This part turns a model aircraft's nose leg when the steering servo pushes. Distances run forward from the trunnion's face, along the leg's pin.

- Pin: 4.96 mm. A collar, 7 mm across with flats 5.5 mm apart, lies from 0.05 to 2.05 mm; the flats are parallel to this part's reach.
- Pin's side flat: 2 mm from the axis, 4 mm long, centred at 8 mm, parallel to the reach and facing away from the case.
- The leg's socket starts at 12 mm.
- Steering wire: 1.8 mm, end knurled over 5 mm, parallel to the pin and 35 mm from its axis. It runs rearward and must be free from 2.5 mm back.
- With the leg folded, the case lies 5.6 mm from the pin's axis.
- Load: 5 N across the wire, 27 mm behind the socket's face.
- It must come off for repair.
- 20,000 a year, used in dust and wet grass.

Twist loads the arm most, at the channel's narrow end: 5 N x 25 mm x 1.6 mm / 13.6 mm⁴ = 15 MPa. PA6-GF30 is enough, and a mould that opens along the bores forms hub, arm and wire seat together.

The hub is 9.8 mm across, so it passes the case by 0.7 mm. It is 11.85 mm long, 0.15 mm short of the space. A flatted socket, 1.9 mm deep, takes the collar and carries the steering torque.

The screw only keeps the arm on. Its boss is drilled and tapped M2.5 after moulding and stands 6.6 mm from the axis, so a 5 mm screw reaches the pin's flat before its head touches.

The arm is 4 mm thick and tapers from 7.4 to 5.8 mm. A channel 2.4 mm deep in its back evens out the walls. At the tip the boss grows to 8.5 mm long, so the wire's knurl is gripped over its whole length in a 1.78 mm bore.

CAD program (FreeCAD, mm):

```python
"""Steering arm. Names in _Y are places along the pin, counted rearward from 5 mm forward of the trunnion's face."""

import math

import FreeCAD as App
import Part
from FreeCAD import Vector

DRAFT = 1  # on the outsides of hub, arm and tip; the channel has twice as much, the bores and the flatted socket none
RUN = 0.04  # a running shaft under its reamed hole
SEAT_PLAY = 0.12  # a moulded seat over what lies in it
LEAD_IN = 0.3  # at 45 degrees, on the mouth of each moulded seat
PIVOT_Y = 20.5
TRUNNION_FRONT = 15.5
STRUT_D = 5
THRUST_D = 7
THRUST_FLATS = 5.5
THRUST_L = 2
THRUST_FACE = PIVOT_Y - TRUNNION_FRONT - 0.05
THRUST_Y = THRUST_FACE - THRUST_L
ARM_L, ARM_T, ARM_FACE_Y, ARM_ROOT_W, ARM_TIP_D, ARM_TIP_L = 35, 4, -7, 7.4, 5.8, 8.5
HUB_D, HUB_L, HUB_BLEND = 9.8, 11.85, 4
ARM_BOSS_D = 6
ARM_BOSS_TOP = 6.6
ARM_SCREW_D = 2.5
ARM_SCREW_Y = ARM_FACE_Y + ARM_T
WIRE_D = 1.8
WIRE_GRIP = 0.02


def polar(radius, angle):
    return Vector(radius * math.cos(math.radians(angle)), radius * math.sin(math.radians(angle)), 0)


def arc_outline(arcs):
    """A closed wire through arcs given as (centre, radius, start angle, end angle), with lines across the gaps."""
    edges = []
    centre, radius, _, end = arcs[-1]
    last = centre + polar(radius, end)
    for centre, radius, start, end in arcs:
        first = centre + polar(radius, start)
        if last.distanceToPoint(first) > 1e-6:
            edges.append(Part.LineSegment(last, first).toShape())
        last = centre + polar(radius, end)
        edges.append(Part.Arc(first, centre + polar(radius, (start + end) / 2), last).toShape())
    return Part.Wire(edges)


def drafted(outline, depth, angle=DRAFT):
    """The outline drawn out along z (downward, for a negative depth), narrowing as it goes."""
    far = outline(abs(depth) * math.tan(math.radians(angle)))
    far.translate(Vector(0, 0, depth))
    return Part.makeLoft([outline(0), far], True, True)


def drafted_round(d, height, x=0):
    top_radius = d / 2 - height * math.tan(math.radians(DRAFT))
    return Part.makeCone(d / 2, top_radius, height, Vector(x, 0, 0))


def flatted(d, flats, length, z):
    cylinder = Part.makeCylinder(d / 2, length, Vector(0, 0, z))
    return cylinder.common(Part.makeBox(d + 1, flats, length, Vector(-(d + 1) / 2, -flats / 2, z)))


def countersunk_hole(radius, sink_radius, top):
    """A hole down from top, with a 90 degree countersink"""
    down = Vector(0, 0, -1)
    hole = Part.makeCylinder(radius, HUB_L + 1, top, down)
    return hole.fuse(Part.makeCone(sink_radius, radius, sink_radius - radius, top, down))


def arm_outline(inset):
    """Hub and arm on the parting plane, the arm along -x."""
    lean = math.degrees(math.asin((ARM_ROOT_W - ARM_TIP_D) / 2 / ARM_L))
    reach = HUB_D / 2 + HUB_BLEND
    turn = 90 + lean + math.degrees(math.acos((ARM_ROOT_W / 2 + HUB_BLEND) / reach))
    return arc_outline([
        (Vector(0, 0, 0), HUB_D / 2 - inset, -turn, turn),
        (polar(reach, turn), HUB_BLEND + inset, turn + 180, 270 + lean),
        (Vector(-ARM_L, 0, 0), ARM_TIP_D / 2 - inset, 90 + lean, 270 - lean),
        (polar(reach, -turn), HUB_BLEND + inset, -270 - lean, -turn - 180),
    ])


def coring_outline(inset):
    """The channel in the arm's back"""
    root, end = -HUB_D / 2 - 1.5, -ARM_L + ARM_TIP_D / 2 + 1.2
    root_y, end_y = ARM_ROOT_W / 2 - 1.7, ARM_TIP_D / 2 - 1.4
    corner = 0.8
    slope = (root_y - end_y) / (root - end)
    lean = math.degrees(math.atan(slope))
    drop = corner / math.cos(math.radians(lean))
    root_x, end_x = root - corner, end + corner
    root_y, end_y = root_y - corner * slope - drop, end_y + corner * slope - drop
    radius = corner - inset
    return arc_outline([
        (Vector(root_x, root_y, 0), radius, 0, 90 + lean),
        (Vector(end_x, end_y, 0), radius, 90 + lean, 180),
        (Vector(end_x, -end_y, 0), radius, 180, 270 - lean),
        (Vector(root_x, -root_y, 0), radius, 270 - lean, 360),
    ])


def arm_blank():
    """The arm as moulded. The parting plane is z = 0, 8 mm forward of the trunnion's face, which lies toward +z; the screw's boss points to -y."""
    plate = drafted(arm_outline, -ARM_T)
    hub = drafted_round(HUB_D, HUB_L - ARM_T)
    tip = drafted_round(ARM_TIP_D, ARM_TIP_L - ARM_T, -ARM_L)
    boss = Part.makeCylinder(ARM_BOSS_D / 2, ARM_BOSS_TOP, Vector(0, 0, 0), Vector(0, -1, 0))
    boss = boss.makeFillet(0.3, [e for e in boss.Edges if e.BoundBox.YMax < -ARM_BOSS_TOP + 0.01])
    arm = plate.multiFuse([hub, tip, boss]).removeSplitter()
    arm = arm.cut(drafted(coring_outline, 1.6 - ARM_T, 2 * DRAFT))

    # The socket that keys the hub to the pin's collar, and stops on it
    socket_z = THRUST_Y - ARM_SCREW_Y
    arm = arm.cut(flatted(THRUST_D + SEAT_PLAY, THRUST_FLATS + SEAT_PLAY, THRUST_L, socket_z))
    mouth = [
        e for e in arm.Edges
        if all(abs(v.Z - (HUB_L - ARM_T)) < 1e-4 and math.hypot(v.X, v.Y) < HUB_D / 2 - 1 for v in e.Vertexes)
    ]
    arm = arm.makeChamfer(LEAD_IN, mouth)
    arm = arm.cut(countersunk_hole((STRUT_D - RUN + SEAT_PLAY) / 2, THRUST_FLATS / 2, Vector(0, 0, socket_z)))
    arm = arm.cut(countersunk_hole((WIRE_D - WIRE_GRIP) / 2, WIRE_D / 2 + 0.2, Vector(-ARM_L, 0, ARM_TIP_L - ARM_T)))
    return arm


screw_hole = Part.makeCylinder(ARM_SCREW_D / 2, ARM_BOSS_TOP, Vector(0, 0, 0), Vector(0, -1, 0))
arm = arm_blank().cut(screw_hole).removeSplitter()

result = arm
Part.show(result)
```
